Tightening this nut drives two loose rings onto a tube and holds them there. Use the end face of the threaded body as zero, with plus running along the body.

- Body: stainless, 7/16-20 UNF male, full thread from 0.86 to 6.92; a hexagon starts at 10.2.
- Rear ring: back face at -4.79, flat to 7.5 mm, then sloping forward at 75° to the axis up to a 9.5 mm flange. The nut must push it and centre it.
- Front ring: 9.0 mm across.
- Tube: 6.35 to 6.48 mm, passing through the nut to a stop at +8.0. From the nut's outer face to that stop must be 15 to 15.5 mm, finger tight.

From finger tight the nut goes 1 1/4 turns further, by inch spanner. Afterwards it holds 1.15 kN of tube thrust. It is undone and remade without grease. Make 3,000 per year.

The stop distance puts the outer face between -7.0 and -7.5. I take -7.19, which leaves 2.4 mm of wall behind the rear ring. The drive shoulder copies that ring's 75° slope, so they meet face to face. A 9.9 mm bore centres the 9.5 mm flange within 0.2 mm a side, and the tube hole is 6.5 mm.

The nut is 13 mm long, so its mouth is at +5.8, with 4.4 mm to the body's hexagon. Tightening uses 1.25 x 1.27 = 1.6 mm of that. Thread runs 7.8 mm in from the mouth, enough for the whole travel. Finger tight only 3.7 turns engage; tightened, about 4.8 do.

Drawn hexagon of 14.29 mm leaves 1.6 mm over the thread at the flats; 12.7 mm bar would leave 0.8. The outer end is turned to a 13.5 mm round nose.

The nut is 316, turned and tumbled. Silver plating inside keeps the stainless threads from galling without grease.

The part in CadQuery (millimetres):

```python
"""Tube nut; z = 0 at its outer face, which sits at -7.19 from the body's end face, with +z along the body."""

from math import cos, radians, sin, tan
import cadquery as cq


def run(large_d, small_d, angle):
    """Length of a cone between two diameters, at an angle to the axis."""
    return (large_d - small_d) / 2 / tan(radians(angle))


TUBE_BORE = 6.5  # slips over 1/4 in tube to ASTM A269 (6.35, at most 6.48)
EDGE = 0.2
CORNER_R = 0.4  # of drawn hexagon bar
HEX_ANGLE = 60  # chamfers of the hexagons, to the axis
THREAD_CHAMFER = 0.3  # mouths of the nuts, beyond the major diameter
TUBE_THREAD_D = 11.11
DRIVE_D, DRIVE_ANGLE = 7.5, 75  # the cone by which the nut drives the back ferrule
NUT_AF, NUT_LENGTH = 14.29, 13  # 9/16 in spanner
NOSE_D, NOSE_LENGTH, NOSE_CHAMFER = 13.5, 3.1, 0.6
NUT_BORE, NUT_WALL, NUT_THREAD_LENGTH = 9.9, 2.4, 7.8

# drawn hexagon bar, with corners on the x axis
corner = NUT_AF / 2 / cos(radians(30))
bar = (
    cq.Workplane("XY")
    .polyline([(corner * cos(radians(a)), corner * sin(radians(a))) for a in range(0, 360, 60)])
    .close()
    .extrude(NUT_LENGTH)
    .edges("|Z")
    .fillet(CORNER_R)
)

# turned outside: nose, and the hexagon chamfered down to NOSE_D at both ends
drop = run(2 * NUT_AF, NOSE_D, HEX_ANGLE)
outside = (
    cq.Workplane("XZ")
    .polyline([
        (0, 0),
        (NOSE_D / 2 - NOSE_CHAMFER, 0),
        (NOSE_D / 2, NOSE_CHAMFER),
        (NOSE_D / 2, NOSE_LENGTH),
        (NUT_AF, NOSE_LENGTH + drop),
        (NUT_AF, NUT_LENGTH - drop),
        (NOSE_D / 2, NUT_LENGTH),
        (0, NUT_LENGTH),
    ])
    .close()
    .revolve(360, (0, 0), (0, 1))
)

# tube bore, ferrule chamber and drive shoulder, thread
thread_start = NUT_LENGTH - NUT_THREAD_LENGTH
bore = (
    cq.Workplane("XZ")
    .polyline([
        (0, 0),
        (TUBE_BORE / 2 + EDGE, 0),
        (TUBE_BORE / 2, EDGE),
        (TUBE_BORE / 2, NUT_WALL),
        (DRIVE_D / 2, NUT_WALL),
        (NUT_BORE / 2, NUT_WALL + run(NUT_BORE, DRIVE_D, DRIVE_ANGLE)),
        (NUT_BORE / 2, thread_start),
        (TUBE_THREAD_D / 2, thread_start),
        (TUBE_THREAD_D / 2, NUT_LENGTH - THREAD_CHAMFER),
        (TUBE_THREAD_D / 2 + THREAD_CHAMFER, NUT_LENGTH),
        (0, NUT_LENGTH),
    ])
    .close()
    .revolve(360, (0, 0), (0, 1))
)

result = bar.intersect(outside).cut(bore)
```
